- Datum: a shelf in the housing, 72 to 85 mm diameter, with four M3 threads on 78.5 mm; distances run rearward.
- Job: hold a ring-shaped drive board, earth it, lead off its 4.5 W, and keep brake dust from the encoders.
- Board: 82 mm across, underside at 8.5 mm, three M2.5 screws on 72 mm. Two soft thermal pads lie under it and need a 0.8 mm gap.
- Brake: ends 0.6 mm ahead of the datum.
- Encoder hub, turning at up to 3,500 rpm: 33 mm neck to 2 mm, then 64.5 mm across to 7 mm.
- Seven leads, 0.8 to 1.8 mm thick, rise at radius 35 to 40 mm, midway between two housing screws. They must not touch the hub.
- M3 heads are 5.5 mm across.
- Dry, enclosed, up to about 70 °C.
- 1,000 a year.

A thin web and a standing rim do all four jobs. The piece is turned from 6061 tube for its conductivity and left bare, since anodising would insulate the board's earth.

The web is 1.5 mm thick, which leaves 0.5 mm to the turning hub. Its 34 mm bore closes round the hub's neck with 0.5 mm a side, to hold back dust.

The rim, 66 to 78 mm in diameter, rises to the board. Its top, 8.5 mm above the shelf, takes the three screws: one on a land 6 mm wide, the other two at the ends of a long land that only the lead notch parts. The two bays between these lands are milled 0.8 mm lower, so the pads are squeezed to a set thickness. A third bay, beside the notch, would have no pad in it and leave a slot 0.8 mm high and about 49 mm long, by which brake dust from the notch could reach the encoders; so the rim keeps its full height there. As its bare metal touches the board along the long land, the board's designer is asked to keep the underside there, from 65 to 79 mm in diameter, free of parts, pins and all copper but earth.

A 13 mm notch lets the leads through. It stops at radius 34.5 mm, so 1.5 mm of rim stands unbroken between them and the hub. Four scallops in the rim make room for the M3 heads.

The model, in CadQuery:

```python
"""Carrier. Dust wall behind the brake, seat of the board, and its heat path. Its rim stands unbroken between the leads and the encoder's hub.
The housing's shelf, the brief's datum, is at z = 79.5, and z runs rearward."""

from math import cos, degrees, radians, sin
import cadquery as cq

SEAM = 0.1                      # slack of the web in the housing's bore, on the diameter
EDGE = 0.3
M3_CLEAR = 3.4
DRUM_BORE = 85
CARRIER_Z = 79.5
CARRIER_PCD, CARRIER_SCREWS, CARRIER_FIRST = 78.5, 4, 67.5
LEAD_ANGLE = 22.5
NOTCH_W = 13
NOTCH_R = 34.5
NOTCH_CORNER = 2.5
WEB_END_Z, WEB_BORE, RIM_BORE, RIM_D, LAND_W, SCALLOP_W = 81, 34, 66, 78, 6, 6
BOARD_Z = 88
BOARD_PCD, BOARD_SCREWS, BOARD_FIRST = 72, 3, 45
PAD_ROOM = 0.8


def polar(radius, angle):
    return radius * cos(radians(angle)), radius * sin(radians(angle))


def lead_notch():
    """The notch by which the motor's and the brake's leads pass carrier and board."""
    return (
        cq.Workplane("XY")
        .center(NOTCH_R + 10, 0)
        .rect(20, NOTCH_W)
        .extrude(BOARD_Z)
        .edges("|Z")
        .fillet(NOTCH_CORNER)
        .rotate((0, 0, 0), (0, 0, 1), LEAD_ANGLE)
    )


def arc_slot(start, end, width, depth):
    """A round-ended slot along the board's screw circle, sunk from the board's seat."""
    inner, outer = (BOARD_PCD - width) / 2, (BOARD_PCD + width) / 2
    middle = (start + end) / 2
    return (
        cq.Workplane("XY", origin=(0, 0, BOARD_Z))
        .moveTo(*polar(inner, start))
        .threePointArc(polar(inner, middle), polar(inner, end))
        .tangentArcPoint(polar(outer, end), relative=False)
        .threePointArc(polar(outer, middle), polar(outer, start))
        .tangentArcPoint(polar(inner, start), relative=False)
        .close()
        .extrude(-depth)
    )


LAND_CUTTER_D = 8
LAND_HALF = degrees((LAND_W + LAND_CUTTER_D) / BOARD_PCD)
LANDS = [BOARD_FIRST + 360 * k / BOARD_SCREWS for k in range(BOARD_SCREWS)]
# From and to which angle the rim is lowered for a pad; on the notch's side it stays up, against dust
LOWERED = [(start + LAND_HALF, end - LAND_HALF) for start, end in zip(LANDS, LANDS[1:])]

web = (
    cq.Workplane("XY", origin=(0, 0, CARRIER_Z))
    .circle((DRUM_BORE - SEAM) / 2)
    .circle(WEB_BORE / 2)
    .extrude(WEB_END_Z - CARRIER_Z)
    .faces("|Z")
    .edges()
    .chamfer(EDGE)
)
rim = (
    cq.Workplane("XY", origin=(0, 0, WEB_END_Z))
    .circle(RIM_D / 2)
    .circle(RIM_BORE / 2)
    .extrude(BOARD_Z - WEB_END_Z)
)
part = web.union(rim)

for start, end in LOWERED:
    part = part.cut(arc_slot(start, end, LAND_CUTTER_D, PAD_ROOM))

part = part.cut(lead_notch())

# room for the screws' heads
scallops = (
    cq.Workplane("XY", origin=(0, 0, WEB_END_Z))
    .polarArray(CARRIER_PCD / 2 + 5, CARRIER_FIRST, 360, CARRIER_SCREWS)
    .slot2D(10 + SCALLOP_W, SCALLOP_W)
    .extrude(BOARD_Z - WEB_END_Z)
)
carrier_holes = (
    cq.Workplane("XY", origin=(0, 0, CARRIER_Z))
    .polarArray(CARRIER_PCD / 2, CARRIER_FIRST, 360, CARRIER_SCREWS)
    .circle(M3_CLEAR / 2)
    .extrude(WEB_END_Z - CARRIER_Z)
)
board_holes = (
    cq.Workplane("XY", origin=(0, 0, CARRIER_Z))
    .polarArray(BOARD_PCD / 2, BOARD_FIRST, 360, BOARD_SCREWS)
    .circle(2.5 / 2)
    .extrude(BOARD_Z - CARRIER_Z)
)

result = part.cut(scallops).cut(carrier_holes).cut(board_holes)
```
